To take up chain wear in a robot's drive, an idler sprocket hangs below a fixed 8 mm plate and is pushed down by hand, then locked; this part, of which 100 are needed a year, joins the two. Heights are from the wheel axle: the idler's centre must be set anywhere between 11.8 and 49.8 mm, and the plate has an upright slot, 9 mm wide, whose end centres lie at 92.8 and 155.8 mm, for M8 screws with washers 23 mm across. The idler turns on an axis parallel to the plate, on a post with an 18 mm foot held by one M8 screw, with the chain's plane 10 mm from that foot, and the chain pushes it up with at most 1.3 kN.

Two screws are needed, since one would let the idler swing. I put them 81 and 106 mm above the idler: at the lowest setting the lower screw reaches the slot's bottom, and at the highest the upper one reaches its top, so the whole slot is used. Their 25 mm spacing leaves 2 mm between the washers.

A 20 mm square bar of 6061-T6, sawn to 130 mm, needs only three drilled and tapped M8 holes. Its flat sides seat on the plate and under the post's foot without further machining. The idler's hole runs at right angles to the clamp holes, as the two faces do.

The chain pushes 20 mm off the bar's centre: 1,300 x 20 = 26 Nm. At the idler's hole, where 12 mm of width remains, that is 26,000 / 800 = 33 MPa, well within the alloy. Each end runs 12 mm past its hole.

The part in build123d (millimetres):

```python
"""Idler slide. Stands along y, with the idler's axis on z."""

from build123d import *

SLIDE, SLIDE_END, SLIDE_SCREWS = 20, 12, (81, 106)  # square bar; its screws lie so far above the idler

with BuildPart() as slide:
    with Locations((0, -SLIDE_END)):
        Box(SLIDE, SLIDE_SCREWS[1] + 2 * SLIDE_END, SLIDE, align=(Align.CENTER, Align.MIN, Align.CENTER))
    with Locations((0, 0, SLIDE / 2), *[Location((SLIDE / 2, v, 0), (0, 90, 0)) for v in SLIDE_SCREWS]):
        Hole(8 / 2, SLIDE)

result = slide.part
```
